A flask clamp is pushed, pulled and rolled by the tail of its steel arm. The tail needs a cover that is pleasant to hold and that also ends the arm's travel.

- The tail is a straight 7 mm rod, 108 mm long, behind a slight bend. The cover stays on it for good.
- In front of the bend slides a lock with a flat floor, on which the 7 mm rod lies. It must run against the cover's front end, which has to stand at least 0.5 mm proud of the rod all round.
- Loads are those of a hand: a few newtons along the rod, and a light twist.
- It meets water and 70% ethanol at 5 to 60 °C.
- 30,000 are needed a year.

A plain tube does both jobs, so the sleeve is extruded PVC cut to length, with no tool of its own. PVC is warmer to the hand than bare steel and bears wiping with water and ethanol.

The bore is 7.1 mm. That leaves 0.1 mm on the rod's diameter for a film of glue, which holds against the hand's light pull and twist.

With an outside diameter of 8.5 mm the wall is 0.7 mm. The front end stands 0.75 mm proud of the rod and gives the lock a square edge to stop against.

The length of 108 mm covers the whole straight tail. The rod fills the tube to its end, so the thin wall is backed by steel everywhere and cannot be crushed in the hand.

The part in CadQuery (millimetres):

```python
"""Sleeve."""

import cadquery as cq

SHANK_D = 7
SLEEVE_D = 8.5
SLEEVE_L = 108
SLEEVE_BORE = SHANK_D + 0.1

result = (
    cq.Workplane("YZ")
    .circle(SLEEVE_D / 2)
    .circle(SLEEVE_BORE / 2)
    .extrude(SLEEVE_L)
)
```
